Please design the drive wheel's body for a floor robot that weighs 4 kg. Each robot has two, so 600,000 a year.

Datum: the axle, at mid-width of the tyre; +z points to the gearbox.
- Tyre: soft TPU moulded over this part, 72 across and 22 wide.
- Bearing: bronze bush 5 × 9 × 8, from z −4.4 to 3.6.
- Axle: steel, 5 across. Its head, 10.5 across from z −4.6 to −6.2, keeps bush and hub on.
- Drive: nylon pinion, module 0.8, 12 teeth, shift +0.3, 20°, on a centre 20.8 from the axle, inside the wheel. Its teeth reach in to z 6.2. The ratio must be 64 to 12.
- Gearbox: fixed parts reach in to z 3.8, within radius 24.7. A felt ring rubs on the end face at radii 27.4 to 29.9.
- Hub cap: snaps into the other side, with a bead 55.6 across at z −7.4.

Worst cases are 40 N on the tyre and 1.2 N m in a jam. Speed is 90 rpm, with water and grit about.

The teeth are part of the wheel, so the gear's needs choose the material. Acetal runs well against a nylon pinion and hardly swells in water.

The ring gear has 64 teeth and is 7.4 deep, and its floor at z 3.6 clears the gearbox by 0.2. A jam loads the teeth with 1.2 N m / 25.6 mm = 47 N. Behind them the rim is still about 2.6 thick.

A 2.8 web joins rim and hub. Eight ribs, 1.6 wide, stiffen it on the cap's side, where there is room. The bush is pressed into an 8.92 bore.

Smooth TPU could creep round or walk off, so 18 ribs stand 1.8 proud under the tyre and stop short of both edges. In a jam each takes about 1.2 N m / 30.5 mm / 18 = 2.2 N.

The mould parts at the middle of the rim. The groove for the cap's bead is only about 0.45 deep, so it strips off the core without a slide. The rim must be free to stretch for that: the core first moves out with the wheel by 11, clear of the steel round the rim, and only then is the wheel pushed off it.

CAD program (CadQuery, mm):

```python
"""Wheel."""

from math import acos, cos, degrees, pi, radians, sin, tan
import cadquery as cq

DRAFT = 0.7
COVE, RIB_COVE = 0.9, 0.6          # radius of the inside corners between walls, and at the roots of ribs
PRESSURE_ANGLE, BACKLASH = 20, 0.12
RING_GEAR = (0.8, 64)
SHIFT = 0.3
TYRE_W = 22
HUB_R = 29.6
BLOCKS = 18


def polar(radius, angle):
    """A point at an angle from +x."""
    return radius * cos(radians(angle)), radius * sin(radians(angle))


def teeth(module, count, shift, z0, z1):
    """The hole of an involute ring gear, with a tooth of the hole on +x."""
    pitch = module * count / 2
    base = pitch * cos(radians(PRESSURE_ANGLE))
    root, tip = (pitch + module * (shift + k) for k in (-0.85, 1.25))
    involute = lambda r: tan(acos(base / r)) - acos(base / r)
    thick = module * (pi / 2 + 2 * shift * tan(radians(PRESSURE_ANGLE))) + BACKLASH / 2
    half = lambda r: degrees(thick / (2 * pitch) + involute(pitch) - involute(r))
    flank = root + 0.45 * (tip - root)
    gear = cq.Workplane("XY", origin=(0, 0, z0)).moveTo(*polar(root, -half(root)))
    for k in range(count):
        mid = k * 360 / count
        if k:
            gear = gear.lineTo(*polar(root, mid - half(root)))
        gear = (
            gear.threePointArc(polar(flank, mid - half(flank)), polar(tip, mid - half(tip)))
            .lineTo(*polar(tip, mid + half(tip)))
            .threePointArc(polar(flank, mid + half(flank)), polar(root, mid + half(root)))
        )
    return gear.close().extrude(z1 - z0)


def turned(*profile):
    """A solid of revolution about z from (r, z) corners."""
    return cq.Workplane("XZ").polyline(profile).close().revolve(360, (0, 0, 0), (0, 1, 0))


def wheel_keys():
    """Ribs that key the tyre against turning and walking off."""
    keys = (
        cq.Workplane("XY")
        .polarArray(HUB_R + 0.5, 0, 360, BLOCKS)
        .rect(2.6, 2)
        .extrude(7, taper=DRAFT)
    )
    return keys, keys.mirror("XY")


def wheel_rib():
    """A rib of the web along +x, with coves at its root."""
    slope = radians(DRAFT)
    reach = RIB_COVE / tan(pi / 4 + slope / 2)
    return (
        cq.Workplane("YZ", origin=(6, 0, 0))
        .moveTo(0, -4)
        .lineTo(0.8 - 4.8 * tan(slope), -4)
        .lineTo(0.8 - reach * sin(slope), 0.8 - reach * cos(slope))
        .tangentArcPoint((0.8 + reach, 0.8), relative=False)
        .lineTo(0, 0.8)
        .mirrorY()
        .extrude(22)
    )


def make_wheel():
    """About its axle; +z is the side toward the gearbox."""
    slope = tan(radians(DRAFT))
    ease = TYRE_W / 2 * slope
    bore = 8.92 / 2  # sintered bush
    wheel = turned(
        (bore, -4.4),
        (7 - 5.2 * slope, -4.4),
        (7, 0.8),
        (27.5 - (TYRE_W / 2 + 0.8) * slope, 0.8),
        (27.5, -TYRE_W / 2),
        (HUB_R - ease, -TYRE_W / 2),
        (HUB_R, 0),
        (HUB_R - ease, TYRE_W / 2),
        (bore, TYRE_W / 2),
    )
    wheel = wheel.edges(
        cq.selectors.BoxSelector((-30, -30, 0.7), (30, 30, 0.9), boundingbox=True)
    ).fillet(COVE)

    for keys in wheel_keys():
        wheel = wheel.union(keys)

    rib = wheel_rib()
    for a in range(0, 360, 45):
        wheel = wheel.union(rib.rotate((0, 0, 0), (0, 0, 1), a))

    wheel = wheel.cut(turned((27, -8.6), (27.9, -7.6), (27.9, -7.2), (27, -6)))  # groove for the cap's bead
    return wheel.cut(teeth(*RING_GEAR, SHIFT, 3.6, TYRE_W / 2))


result = make_wheel()
```
